Background: in a miniature servo, the thin tail of the output shaft needs a bearing in the aluminium deck, and the position sensor hangs just below. Depths run down from the shaft's thrust plane.

- Shaft tail: hardened steel, 1.39 mm, ground. Above the plane it widens to 1.8 mm and pushes down.
- Deck: a reamed 2 mm hole, with a 2.4 mm recess 0.3 mm deep at the top. Its underside is at 1.45 mm.
- The sensor's housing lies against that underside and must be centred on the shaft by its 2.04 mm hole. Its rotor starts at 2 mm depth and must stay free.
- About 37 N sideways at stall against the end stops, up to 200 rpm, greased, in a dusty vehicle.
- The shaft sets the steering's free play, so keep the clearance near 0.01 mm.
- 10,000 a year.

A hardened shaft turning slowly in grease suits phosphor bronze, and a round piece this small is turned from bar. At 37 N the pressure is 37 / (1.39 × 1.8), about 15 MPa, which bronze bears at this low speed.

The outside is 2.02 mm, a 0.02 mm press in the deck. Pressing closes the bore a little, so the 1.4 mm bore is sized again with a burnishing pin once the bush is in.

A flange of 2.3 × 0.3 mm lies in the recess. It sets the depth and gives the shaft's shoulder a bronze face to push on.

The bush is 1.8 mm long, longer than the deck needs. Its lower end stands 0.35 mm out of the deck and centres the sensor's housing, yet stays 0.2 mm clear of the rotor. That end has a 0.08 mm chamfer, to start in the deck and then in the housing.

The part in CadQuery (millimetres):

```python
"""Bush, drawn upside down: z = 0 is the shaft's thrust plane, and Z is the depth below it."""

import cadquery as cq

BORE_CHAMFER = 0.08
BUSH_PRESS = 0.02
BUSH_BORE = 1.4
BUSH_D = 2
BUSH_L = 1.8
BUSH_FLANGE_D = 2.3
BUSH_FLANGE_T = 0.3


def plain_bush(bore, outside, length, lead):
    """It is pressed in with its chamfered end, at z = length, first; the shaft enters from z = 0."""
    return (
        cq.Workplane("XY")
        .circle(outside / 2)
        .extrude(length)
        .faces(">Z")
        .edges()
        .chamfer(lead)
        .faces(">Z")
        .workplane()
        .hole(bore)
        .faces("<Z")
        .edges(cq.selectors.RadiusNthSelector(0))
        .chamfer(lead)
    )


bush = (
    cq.Workplane("XY")
    .circle(BUSH_FLANGE_D / 2)
    .circle(BUSH_D / 2)
    .extrude(BUSH_FLANGE_T)
    .union(plain_bush(BUSH_BORE, BUSH_D + BUSH_PRESS, BUSH_L, BORE_CHAMFER))
)

result = bush
```
